This piece joins a round hollow arm to the flat side of a motor housing on a camera head. Datum is the flat, at the centre of its screw pattern, z toward the arm.

The housing has four M6 threads, 11 mm deep, at x = ±20, y = ±28, and a 10 mm cable hole at x = −33, y = 0. The flat is 72 mm wide in y and runs from x = −50 to 36. From x = 37 on, the motor's output flange turns 0.4 mm behind the plane of the flat. The arm is 104 mm outside, coaxial with the datum, and ends at z = 16. It is bored 94 mm for a depth of 28 mm, and has four 6.6 mm radial holes at the quarters, 14 mm in from its end.

Motor, cradle and a 35 kg camera hang on the joint: 430 N downward, 60 mm behind the flat, and 80 N m of twist about z. Downward is along y while the head is level; the joint rolls with the arm, up to 50° either way about an axis parallel to z. A 6 mm cable runs from the arm into the housing. The joint must come apart for service. Two a year.

Arm and bore are round, so this is a turned cup in aluminium, with a few drilled holes. A 16 mm thick flange of 108 mm diameter fills the space between flat and arm. It overhangs the flat, and nothing may stand out from its face there: the motor's output turns 0.4 mm behind it. A spigot of 93.94 mm goes 26 mm into the bore, with 0.06 mm of play, and centres the arm.

Inside, the cup is hollow down to an 8 mm floor. Four screws through the floor hold it to the housing. They go in through the cup's mouth before the arm is pushed on. The cable passes a 10 mm hole in line with the housing's; there is also a 20 mm hole in the middle.

The twist decides the fastening. The floor screws sit 34.4 mm from the axis: 80 / (4 × 0.0344) = 580 N each, which friction under a tight M6 holds. Four radial M6 threads in the 6.5 mm wall take 80 / (4 × 0.047) = 426 N each.

The weight adds at most 430 / 4 = 108 N to each: 690 N in the floor, 534 N in the wall. A tight M6 of class 8.8 presses with about 9 kN, so friction at 0.15 holds 1.3 kN. The weight also bends the joint at the flat with 430 × 0.06 = 26 N m. That pulls on each floor screw with 26 / (4 × 0.028) = 230 N while the head is level. Rolled by 50°, the bending splits into 17 and 20 N m, and the worst screw gets 17 / (4 × 0.028) + 20 / (4 × 0.020) = 400 N, little against 9 kN.

The wall screws sit 90 mm from the weight, where it bends with 430 × 0.09 = 39 N m. Two opposite ones take that with 39 / 0.094 = 415 N each along z. Square to the twist's 426 N, this makes √(415² + 426²) = 595 N, which the 1.3 kN of friction still holds.

CAD program (OpenSCAD, mm):

```openscad
// Tilt adapter. z runs from the tilt housing's flat into the roll arm, x along the tilt axis.

$fn = 96;

PAD_SCREWS = [for (y = [-28, 28], z = [-16, -56]) [y, z]];
PORT_Z = -69;
PORT_D = 10;
ROLL_ARM_D = 104;
ADAPTER_T = 16;
ADAPTER_SPIGOT = 94;
ADAPTER_L = 26;
PAD_MID = (PAD_SCREWS[0][1] + PAD_SCREWS[1][1]) / 2;

ADAPTER_SCREW_AT = 14;
ADAPTER_HOLES = [for (p = PAD_SCREWS) [p[1] - PAD_MID, p[0]]];

r = ADAPTER_SPIGOT / 2 - 0.03;
top = ADAPTER_T + ADAPTER_L;
flange_r = ROLL_ARM_D / 2 + 2;
bore_r = r - 6.5;
floor_t = 8;
lead = 0.8;
eps = 0.01;

// Vertical holes through the floor.
module holes(d, points) {
    for (p = points)
        translate([p[0], p[1], -eps])
            cylinder(d = d, h = floor_t + 2 * eps);
}

// A turned outline (radius, z); each square outer corner gets a lead-in chamfer.
module body() {
    rotate_extrude($fn = 192)
        polygon([
            [10, lead], [10 + lead, 0],
            [flange_r - lead, 0], [flange_r, lead],
            [flange_r, ADAPTER_T - lead], [flange_r - lead, ADAPTER_T],
            [r, ADAPTER_T],
            [r, top - lead], [r - lead, top],
            [bore_r + lead, top], [bore_r, top - lead],
            [bore_r, floor_t],
            [10 + lead, floor_t], [10, floor_t - lead]
        ]);
}

difference() {
    body();
    holes(6.6, ADAPTER_HOLES);
    holes(PORT_D, [[PORT_Z - PAD_MID, 0]]);
    // Radial screw holes through the spigot wall.
    for (a = [0, 90, 180, 270])
        rotate([0, 0, a])
            translate([r + eps, 0, ADAPTER_T + ADAPTER_SCREW_AT])
                rotate([0, -90, 0])
                    cylinder(d = 6, h = 8 + eps);
}
```
